- Lower pivot of a robot's shoulder: it turns with the arm and steadies it in a ball bearing. A larger bearing above carries the weight.
- Datum: the underside of the drum's base, a 5 mm aluminium web with an 8 mm hole. Heights are along the axis.
- Above: the arm's floor, from +5 to +14 mm, with another 8 mm hole that must line up with the first.
- Below: a fixed plate from −8 to −15 mm, with a 25 mm hole to pass through.
- Bearing 6001 (12 × 28 × 8 mm) from −16 to −24 mm. Only its inner ring, 17 mm across at the face, may be touched.
- Side load: 100 N at the bearing's middle. Slow swings, no lubrication except the bearing's own.
- 25 a year.

One pin does two jobs here: it carries the bearing and centres two plates on each other. All its diameters must run true, which suits turning. Stainless 303 cuts cleanly and needs no coating on the fits.

The journal is 12.01 mm, a light press in the bearing. Above it a 16 mm collar fills the 16 mm up to the base; it clears the 25 mm hole and touches only the inner ring. The next step, 8.04 mm, is pressed into the web. The last 8 mm are 7.98 mm thick, so they pass the web's hole freely and then slide into the arm's floor as a pilot. The pin ends 1 mm below that floor's top.

The weakest section is the 8 mm step at the web. With the load 20 mm away it sees 100 N × 20 mm = 2 N m, about 40 MPa, far below yield.

The part in CadQuery (millimetres):

```python
"""Pivot pin, upright as fitted. The brief's datum, the web's underside, is at z = 7."""

import cadquery as cq

PIVOT_Z = -17
UPPER_Z = (12, 57)
UPPER_SKIN = 9

shoulder, top = UPPER_Z[0] - 5, UPPER_Z[0] + UPPER_SKIN - 1
pin = (
    cq.Workplane("XZ")
    .polyline([
        (0, PIVOT_Z),
        (5.5, PIVOT_Z),
        (6.005, PIVOT_Z + 0.5),
        (6.005, PIVOT_Z + 8),
        (8, PIVOT_Z + 8),
        (8, shoulder),
        (4.02, shoulder),
        (4.02, UPPER_Z[0] - 0.5),
        (3.99, UPPER_Z[0]),
        (3.99, top - 0.5),
        (3.5, top),
        (0, top),
    ])
    .close()
    .revolve(360, (0, 0), (0, 1))
)

result = pin
```
